Three screwing heads travel side by side on one beam. Behind each head a cable chain arrives, and a second chain carries its cables on over the top. One part must join the two, and the same part should fit all three heads.

- Datum: the head's rear face at x = 0, x forward, its middle at y = 0.
- Two uprights support it from below, with M5 threads at x = -12 and 15 mm, y = ±100 mm.
- The arriving chain hangs from two M6 screws, 30 mm apart along x, at y = 95 mm. Its lane is at x = -326, -252 or -178 mm, depending on the head. It weighs about 3 kg with cables.
- The second chain stands on top, with M5 screws at x = -5 mm, y = ±63 mm. Cables rise between them.
- Hose holders need M6 threads at x = -39 mm, y = ±80 and ±102 mm.
- Other cables rise at x = -90 to -98 mm, y = 40 to 47 mm.
- A motor housing begins at x = 35 mm.

All the joints lie in one plane, so a flat plate is enough: 6061, 12 mm thick, laser-cut and drilled in a jig.

Its shape is an L. The broad part, 230 mm wide, sits on the uprights and ends at x = 30 mm, 5 mm short of the motor housing. An arm 45 mm wide runs back along one side to x = -356 mm and has holes for all three lanes, so one drawing serves every head. The open corner beside the arm lets the motor cables rise freely.

The farthest lane hangs 270 mm out. With 30 N there, the arm sags 30 x 270³ / (3 x 69,000 x 6,480) = 0.4 mm, which a cable chain doesn't notice.

A window of 27 x 78 mm between the upper chain's screws passes the cables. The upper chain and the hose holders have threads in the plate itself, so nobody needs to hold a nut underneath. The edges are broken, because cables pass close to them.

The part in CadQuery (millimetres):

```python
"""Chain shelf."""

import cadquery as cq

BOTH = (-1, 1)
CLEARANCE = {3: 3.4, 4: 4.5, 5: 5.5, 6: 6.6, 8: 9, 10: 11}
GUIDES = {  # profile rail: width, height, waist, pitch, screw, counterbore depth; block: top, gap, width, length, steel length, hole grid, thread, its depth
    30: ((28, 26, 20.5, 80, 8, 12), (45, 6, 60, 97.4, 70, (40, 40), 8, 10)),
    25: ((23, 22, 16.6, 60, 6, 9), (40, 5.5, 48, 84, 58, (35, 35), 6, 8)),
    20: ((20, 17.5, 14.6, 60, 5, 8.5), (30, 4.6, 44, 77.5, 50.5, (36, 32), 5, 6)),
}
CHAIN_FOOT = 40
Y_CHAIN_HOLES = (-15, 15)
BEAM_X = -1655
BEAM_D = 100
BEAM_FACE = BEAM_X + BEAM_D / 2
Y_PAD = (30, 11)
TRAY_X = -1806
Y_CHAIN_LANES = (-74, 0, 74)
HEAD_X = BEAM_FACE + Y_PAD[1] + GUIDES[25][1][0]
BACK_W = 230
CHAIN_SHELF_T = 12
CHAIN_CHEEK_Y = 100
CHAIN_CHEEK_HIGH = (-12, 15)
Y_BEND_END = 75
ARCH_X = -5
ARCH_EARS = (-63, 63)
HOSE_ARM_X = -39
HOSE_ARM_SCREWS = (80, 102)

t, w, lanes = CHAIN_SHELF_T, BACK_W / 2, [TRAY_X + x - HEAD_X for x in Y_CHAIN_LANES]

window = (
    cq.Workplane("XY", origin=(ARCH_X - 1.5, 0, 0))
    .rect(27, 78)
    .extrude(t)
    .edges("|Z")
    .fillet(6)
)

shelf = (
    cq.Workplane("XY")
    .polyline([
        (-56, -w),
        (30, -w),
        (30, w),
        (lanes[0] - 30, w),
        (lanes[0] - 30, Y_BEND_END - 5),
        (-56, Y_BEND_END - 5),
    ])
    .close()
    .extrude(t)
    .edges(cq.selectors.NearestToPointSelector((-56, Y_BEND_END - 5, t / 2)))
    .fillet(10)
    .edges("|Z and (<X or >X or <Y)")
    .fillet(3)
    .cut(window)
)

shelf = (
    shelf.faces(">Z")
    .workplane(origin=(0, 0, 0))
    .pushPoints([(x, s * CHAIN_CHEEK_Y) for x in CHAIN_CHEEK_HIGH for s in BOTH])
    .hole(CLEARANCE[5])
    .pushPoints([(x + dx, Y_BEND_END + CHAIN_FOOT / 2) for x in lanes for dx in Y_CHAIN_HOLES])
    .hole(CLEARANCE[6])
    .pushPoints([(ARCH_X, y) for y in ARCH_EARS])
    .hole(5)
    .pushPoints([(HOSE_ARM_X, s * y) for y in HOSE_ARM_SCREWS for s in BOTH])
    .hole(6)
)

result = shelf
```
